A felt gear wipes oil on to the rack of a robot track as the carriage runs. Something has to hold its axle, and also close the top of the guard round it.

The mounting face is the flat top of a carriage bar, with two M8 threads 54 mm apart across the track. Take the point midway between them as datum. The axle hangs 122 mm inboard of it, has a 12 mm threaded stud with a nut on top, and must be adjustable by 2 mm either way towards the rack.

The guard's opening is level with the bar's top. It runs from 48 mm behind the datum to the reducer's side 60 mm ahead, and from the bar's edge, 63 mm inboard, to 196 mm inboard. An upright stands on the bar along that edge, from 50 mm ahead. The reducer is 120 mm square and starts 76 mm inboard, so that a slot 12.7 mm wide runs on between it and the upright, from 60 to 180 mm ahead, open to the gears below. The guard's front wall stands under the slot's far end and stops 18 mm below the bar's top, so that the slot is open from ahead too. No gap may exceed 8 mm, to keep fingers out.

The felt pushes with only a few newtons. 25 a year.

Axle and opening lie in the plane of the bar's top, so one flat plate can be both arm and lid. It is laser cut from 7.9 mm S235, tumbled and zinc plated, with no fold and a single small weld. The felt's few newtons ask little of it.

The arm is a 38 mm wide strip with round ends. Two slots, 9 mm wide with 4 mm of travel, fit the M8 threads and give the 2 mm of adjustment each way. A 12.5 mm hole, 122 mm inboard, takes the axle's stud.

Round the axle the strip widens into a lid of 104 × 125 mm. Its edges stop 4 mm short of the reducer, the guard's back and the upright. As the arm is adjusted, the last two gaps range from 2 to 6 mm: it never touches, and never opens to the 8 mm limit. The corners are rounded to 5 mm.

A plain lid leaves the slot between reducer and upright open, 12.7 mm wide where 8 mm is the limit, and a finger can reach the turning gears through it. So the lid has a tongue 4.7 mm wide along this slot, up to 180 mm ahead of the datum, 4 mm clear of reducer and upright, and rounded to 5 mm in the corner where it leaves the lid. These two gaps also range from 2 to 6 mm as the arm is adjusted. The M8 screws have 1 mm of play in their slots, 54 mm apart, which lets the tongue's end swing by 3.3 mm either way; so the arm is set parallel to the upright before they are tightened.

A flat tongue alone would still leave a hole 12.7 mm wide and 18 mm high under its front end, above the guard's front wall. So a piece of the same plate, also 4.7 mm wide, is welded under that end before plating, and reaches 14 mm down: that leaves 4 mm above the wall. It is the part's only weld, and its beads lie in front of the piece and behind it, out of the gaps at its sides.

The part in CadQuery (millimetres):

```python
"""Felt arm. Its wide end is the lid of the pinion guard."""

import cadquery as cq

GALV = 1.9
LIGHT = 7.94
CLEAR = {5: 5.5, 6: 6.6, 8: 9, 10: 11, 12: 13.5}
RAIL_Y = 412
BLOCK_X = 260
MODULE = 4
RACK_TIP_Y = 320
RACK_LINE_Y = RACK_TIP_Y + MODULE
PINION_TEETH = 24
PINION_R = MODULE * PINION_TEETH / 2
BAR_W = 114.3
BAR_OUT = 51  # from the rail's middle
BAR_IN = BAR_W - BAR_OUT
DRIVE_X, DRIVE_Y = -140, RACK_LINE_Y - PINION_R
MESH_SLOT = 4
CUBE = 120
FELT_TEETH = 17
FELT_Y = RACK_LINE_Y - MODULE * FELT_TEETH / 2
ARM_W, ARM_SCREW_YS = 38, (-27, 27)
GUARD_XS = (-308, -80)
GUARD_GAP = 4
GUARD_WALL_DOWN = 18  # from the bar's top to the guard's front wall
GUARD_Y = DRIVE_Y - CUBE / 2 - GALV
ARM_REACH = RAIL_Y - FELT_Y

left, right = GUARD_XS[0] + BLOCK_X, DRIVE_X - CUBE / 2 - GUARD_GAP + BLOCK_X
inner, outer = GUARD_Y + GALV + GUARD_GAP - RAIL_Y, -BAR_IN - GUARD_GAP
tongue, end = DRIVE_Y + CUBE / 2 + GUARD_GAP - RAIL_Y, GUARD_XS[1] + BLOCK_X  # the tongue's edge beside the reducer, and its front end

result = (
    cq.Workplane("XY")
    .polyline([(left, inner), (right, inner), (right, tongue), (end, tongue), (end, outer), (left, outer)])
    .close()
    .extrude(LIGHT)
    .edges("|Z and (not >X)")  # all but the tongue's end
    .fillet(5)
    .pushPoints([(0, (ARM_SCREW_YS[1] - ARM_REACH) / 2)])
    .slot2D(ARM_SCREW_YS[1] + ARM_REACH + ARM_W, ARM_W, 90)
    .extrude(LIGHT)
    .pushPoints([(0, y) for y in ARM_SCREW_YS])
    .slot2D(MESH_SLOT + CLEAR[8], CLEAR[8], 90)
    .cutBlind(LIGHT)
    .pushPoints([(end - LIGHT / 2, (tongue + outer) / 2)])  # the piece welded under the tongue's end
    .rect(LIGHT, outer - tongue)
    .extrude(-(GUARD_WALL_DOWN - GUARD_GAP))
    .pushPoints([(0, -ARM_REACH)])
    .circle(12.5 / 2)
    .cutBlind(LIGHT)
)
```
